We need a ring that joins a clear dome to a swimming robot's hull, seals both, and carries the electronics. Datum: hull axis, y aft.

The dome's bore is R 44 at y 1.5 to 5; its flange, R 48.25, ends at y 9. The hull's front face is at y 12. Its mouth narrows from R 46.8 to 46.6 at y 31, and a sealing bore of R 45.8 starts at y 33. Both seals are O-rings of 2.5 mm cord. A collar, R 48.7 inside, slips over the dome's flange from the front and keeps the dome on the ring. Four M3 screws come in radially through the collar's tabs and the hull at y 29.5, 45° off vertical, on the wet side of the seal.

A tray bolts to the rear at y 38.5 with four M3 on R 36, at 90°, 150°, 210° and 270° from the top. Its screws also hold a camera plate, R 39.5, whose rear face is at y 25.5. Cables pass through the middle. A 2 mm pin at the top, y 13.6, sets the angle.

Inside pressure can push outward with 200 N. With the collar off, the dome must lift off with a screwdriver. Pool water; 150 a year.

Both seals must run true to one axis, so the ring is turned, from thick acetal tube, which doesn't rust and which a pool's chlorine attacks only slowly. The grooves are 3.15 mm wide and leave 2 mm between floor and mating bore, which squeezes the cord by 20 per cent.

Between the seals a shoulder of R 48.5 parts dome and hull. Behind it a pilot of R 46.5 fills the hull's mouth, so the radial screws can't pull the wall inward beside the seal. Those screws share the 200 N, 50 N each. Their threads are 9 mm deep and blind, because a through hole would lead water past the seal; about 3 mm of acetal stays behind them.

The bore is R 39.8 in front for the camera plate and R 32 behind, which leaves a 13 mm thick web for the tray's screws. A 1.2 mm groove behind the dome's flange takes the screwdriver.

The part in CadQuery (millimetres):

```python
"""Dome ring."""

from math import cos, radians, sin
import cadquery as cq

M3_CLEAR = 3.4
GROOVE_W = 3.15
GROOVE_DEPTH = 2
LEAD_IN = 0.5
NOSE_Y = 12
NOSE_R = 48.5
NOSE_BORE_R = 45.8
RING_END_Y = 38.5
KEY_D = 2
KEY_DEPTH = 4.2
KEY_Y = 13.6
TAB_SCREW_Y = 29.5
TAB_ANGLES = (45, 135, 225, 315)
DOME_END_Y = 9
DOME_BORE_R = 44
RING_FRONT_Y, RING_NOSE_R, RING_SPIGOT_R, RING_MOUTH_R, RING_BORE_R, RING_SHOULDER_Y = -10, 43.65, 45.55, 39.8, 32, 25.5
RING_PILOT_R, RING_PILOT_Y = 46.5, 31.2  # fills the hull's mouth, so that the collar's screws can't dent it beside the seal
DOME_GROOVE_Y, NOSE_GROOVE_Y = 1.5, 33.5
PRY_GROOVE_R, PRY_GROOVE_W = 46.3, 1.2  # a screwdriver lifts the dome from this groove in the ring, 1.6 outside the lead-in of the dome's bore
TRAY_SCREW_R, TRAY_SCREW_ANGLES = 36, (90, 150, 210, 270)
TAB_THREAD_L = 9


def blind_thread(d, pitch, depth):
    """A tapped hole, drilled three pitches deeper, down from z = 0."""
    core, floor = (d - pitch) / 2, depth + 3 * pitch
    return (
        cq.Workplane("XZ")
        .polyline([(0, 0), (d / 2, 0), (d / 2, -depth), (core, -depth), (core, -floor), (0, -floor - 0.6 * core)])
        .close()
        .revolve(360, (0, 0, 0), (0, 1, 0))
    )


def on_circle(angles, r):
    """Round the hull's axis, in the ZX plane."""
    return [(r * cos(radians(a)), r * sin(radians(a))) for a in angles]


ring = (
    cq.Workplane("XY")
    .polyline([
        (RING_MOUTH_R + LEAD_IN, RING_FRONT_Y), (RING_NOSE_R - LEAD_IN, RING_FRONT_Y),
        (RING_NOSE_R, RING_FRONT_Y + LEAD_IN), (RING_NOSE_R, DOME_END_Y),
        (PRY_GROOVE_R, DOME_END_Y), (PRY_GROOVE_R, DOME_END_Y + PRY_GROOVE_W), (NOSE_R, DOME_END_Y + PRY_GROOVE_W),
        (NOSE_R, NOSE_Y), (RING_PILOT_R, NOSE_Y), (RING_PILOT_R, RING_PILOT_Y), (RING_SPIGOT_R, RING_PILOT_Y + LEAD_IN),
        (RING_SPIGOT_R, RING_END_Y - LEAD_IN), (RING_SPIGOT_R - LEAD_IN, RING_END_Y),
        (RING_BORE_R, RING_END_Y), (RING_BORE_R, RING_SHOULDER_Y), (RING_MOUTH_R, RING_SHOULDER_Y),
        (RING_MOUTH_R, RING_FRONT_Y + LEAD_IN),
    ])
    .close()
    .revolve(360, (0, 0, 0), (0, 1, 0))
)

for y, bore in ((DOME_GROOVE_Y, DOME_BORE_R), (NOSE_GROOVE_Y, NOSE_BORE_R)):
    groove = (
        cq.Workplane("XY")
        .polyline([(bore - GROOVE_DEPTH, y), (bore, y), (bore, y + GROOVE_W), (bore - GROOVE_DEPTH, y + GROOVE_W)])
        .close()
        .revolve(360, (0, 0, 0), (0, 1, 0))
    )
    ring = ring.cut(groove)

tab_thread = blind_thread(3, 0.5, TAB_THREAD_L).translate((0, TAB_SCREW_Y, RING_PILOT_R))
for a in TAB_ANGLES:
    ring = ring.cut(tab_thread.rotate((0, 0, 0), (0, 1, 0), a))

ring = (
    ring.copyWorkplane(cq.Workplane("ZX", origin=(0, RING_END_Y, 0)))
    .pushPoints(on_circle(TRAY_SCREW_ANGLES, TRAY_SCREW_R))
    .hole(M3_CLEAR, RING_END_Y - RING_SHOULDER_Y)
    .copyWorkplane(cq.Workplane("XY", origin=(0, KEY_Y, RING_PILOT_R)))
    .hole(KEY_D, KEY_DEPTH)
)

result = ring
```
